The lower end of a vertical ball screw must be steadied without being held lengthwise, since its upper bearings take the thrust; it turns at up to 900 rpm in a dry housing with slotted sides and an open underside. A 686 bearing (6 x 13 x 5) is already pressed on its journal, and the journal ends 2 mm below the bearing. The screw's axis is 18 mm in front of a flat back plate, which offers two M4 screws from behind, 24 apart and symmetrical about the axis, 6 mm below the bearing's top face. A slide passes 10 mm in front of the axis, a guide block 24 mm to its left, the housing's wall is 22.8 to its right, and the ball nut stops 21 mm above the bearing. 200 are needed a year.

The load is only the screw's whip, so the room around it decides the shape. I mill a block of aluminium, 34 wide, 27 deep and 12 high, and bore the seat.

The block reaches 9 mm in front of the axis. That leaves 2.5 mm of wall round the bearing and 1 mm to the passing slide. At 34 mm wide it stays 7 mm from the guide block and 5.8 mm from the housing.

The 13 mm seat is 6 mm deep for a 5 mm bearing. This spare millimetre lets the screw grow with heat without pressing on anything. Below the seat an 11 mm hole goes through, so the screw's end stays free. The two M4 threads are 10 mm deep in the back, and leave more than 5 mm of metal to the seat.

The part in build123d (millimetres):

```python
"""Floating bearing block. The screw's axis is at x = y = 0, and the back plate lies toward +Y; z = 0 is the block's underside, and the bearing's top face is flush with the block's top, at z = 12."""

from build123d import *

def pair(apart, middle=0):
    return (middle - apart / 2, middle + apart / 2)


def grid(firsts, seconds):
    return [(a, b) for a in firsts for b in seconds]


PITCH = {3: 0.5, 4: 0.7, 5: 0.8, 6: 1.0, 8: 1.25}
LEAD_IN = 0.5
SEAT_T = 8
HOUSING_BACK = 104
Z_SEAT = HOUSING_BACK - SEAT_T
SCREW_AT = (21, 78)
FLOATING_BEARING = (6, 13, 5)
FLOATING_BLOCK = (34, 9, 12)
FLOATING_SCREWS = pair(24)
WAYS = {"+X": (1, 0, 0), "-X": (-1, 0, 0), "+Y": (0, 1, 0), "-Y": (0, -1, 0), "+Z": (0, 0, 1), "-Z": (0, 0, -1)}
SINKING = (Align.CENTER, Align.CENTER, Align.MAX)
CUT = Mode.SUBTRACT


def seats(way, level, spots=((0, 0),)):
    """Places on the face that looks toward `way` at `level`; each spot gives the other two coordinates in the order x, y, z."""
    axis = "XYZ".index(way[1])
    across = WAYS["+Y" if axis == 0 else "+X"]
    return [Location(Plane((*spot[:axis], level, *spot[axis:]), x_dir=across, z_dir=WAYS[way])) for spot in spots]


def patch(firsts, seconds, radius=0, mode=Mode.ADD):
    """A rectangle of a sketch, from edge to edge."""
    size = (abs(firsts[1] - firsts[0]), abs(seconds[1] - seconds[0]))
    with Locations((sum(firsts) / 2, sum(seconds) / 2)):
        RectangleRounded(*size, radius, mode=mode) if radius else Rectangle(*size, mode=mode)


def bore(places, d, depth, lead_in=0):
    with Locations(*places):
        Cylinder(d / 2, depth, align=SINKING, mode=CUT)
        if lead_in:
            Cone(d / 2, d / 2 + lead_in, lead_in, align=SINKING, mode=CUT)


def tapped(places, screw, depth, blind=True):
    """A thread at its major diameter; a blind one has its core hole drilled on by 2.5 pitches."""
    bore(places, screw, depth)
    if blind:
        bore(places, screw - PITCH[screw], depth + 2.5 * PITCH[screw])


wide, front, high = FLOATING_BLOCK
back = Z_SEAT - SCREW_AT[1]
with BuildPart() as housing:
    with BuildSketch():
        patch(pair(wide), (-front, back))
    extrude(amount=high)
    bore(seats("+Z", high), FLOATING_BEARING[1], FLOATING_BEARING[2] + 1, LEAD_IN)
    bore(seats("+Z", high), 11, high)
    tapped(seats("+Y", back, grid(FLOATING_SCREWS, [high / 2])), 4, 10)

result = housing.part
```
